The silver front surround of an outdoor dock stands 8 mm in front of a dark window frame. Seal that gap round the window, and tie the surround's slim header to the frame.

Heights are from the ground, widths from the centre line, both halves alike. The surround's opening runs from 566 mm out at 130 and 241 mm height, to 533 at 538, to 288 at 564, then level. The frame's crest rises from 566 mm height at 288 out to 573 at 100, then level. A mullion 24 mm wide fills the middle up to 564.

Keep clear of 7 mm bushes at (583, 205), (583, 350), (583, 500) and (518, 556), and of the frame's screw head at (553, 460), 10.5 mm wide and 3.3 mm high. Water behind the surround must drain at the bottom, between 582 and 588 out. Sixty a year.

The gap is constant, so the part is a flat outline in 8 mm closed-cell EPDM foam with adhesive on both faces. A knife cuts it in one piece; strips would leave joints at the upper corners, where water runs. The bushes hold the surround 8 mm off the frame, so 8 mm foam gets no squeeze, and a thinner sheet would not reach both faces. Cut only sheets that measure 8.0 to 8.5 mm; thicker foam would push the slim header out.

Each side leg is 8 mm wide, 7.5 at its top, and starts 0.7 to 1 mm behind the opening's edge, which hides it and keeps it at least 4.5 mm from the bushes beside it. At the upper corners the band narrows to about 5.5 mm to pass under the bush there.

A leg with a straight outer edge would not clear the screw head at (553, 460): the head would reach 2.4 mm into the band, and the foam would stand off the frame round it. So each leg's outer edge has a round notch of 6 mm radius about that point. It clears the head by 0.75 mm, and 4.5 mm of foam remains beside it.

Along the header it fills everything up to the frame's crest. In the middle that gives 9 mm of bond to the surround, but only 2 mm at 288 mm out, so the middle does most of the tying. The lower edge steps up over the mullion. Inward of 386 mm it shows below the header, by 4 mm from 288 mm on, because a band cut off at the opening would be only 2 mm wide there. Dust the bare adhesive with talc, or it gathers dirt.

At the bottom each leg turns outward in a foot 9 mm high that stops at 582 mm. The drain beside it stays open.

CAD program (build123d, mm):

```python
"""Surround tape, laid flat: x is the width from the centre line, y the height from the ground, and z = 0 the face on the window frame."""

from build123d import *

SHELL_Z = 130
WINDOW = [(566, 241), (533, 538), (288, 564)]
WALL_GAP = 8
FRAME_CREST = [(WINDOW[-1][0], 566), (100, 573)]  # the window frame's upper edge behind the header, from its outer end inward
MULLION_W = 24
WALL_DRAIN_X = 582
SCREW_X, SCREW_Z, NOTCH_R = 553, 460, 6  # the frame's screw head beside each leg, 10.5 wide, and the notch that clears it
EZ = Vector(0, 0, 1)

(sill, sill_z), (corner, corner_z), (crown, crown_z) = WINDOW
inner = [(sill + 1, SHELL_Z), (sill + 1, sill_z), (corner, corner_z + 6), (crown, crown_z - 4), (MULLION_W / 2, crown_z - 4), (MULLION_W / 2, crown_z)]
outer = [*FRAME_CREST[::-1], (corner + 7, corner_z + 11), (sill + 9, sill_z), (sill + 9, SHELL_Z + 9), (WALL_DRAIN_X, SHELL_Z + 9), (WALL_DRAIN_X, SHELL_Z)]
with BuildPart() as tape:
    with BuildSketch():
        Polygon(*outer, *inner, *[(-x, y) for x, y in (outer + inner)[::-1]], align=None)
        with Locations((SCREW_X, SCREW_Z), (-SCREW_X, SCREW_Z)):
            Circle(NOTCH_R, mode=Mode.SUBTRACT)
    extrude(amount=WALL_GAP, dir=EZ)

result = tape.part
```
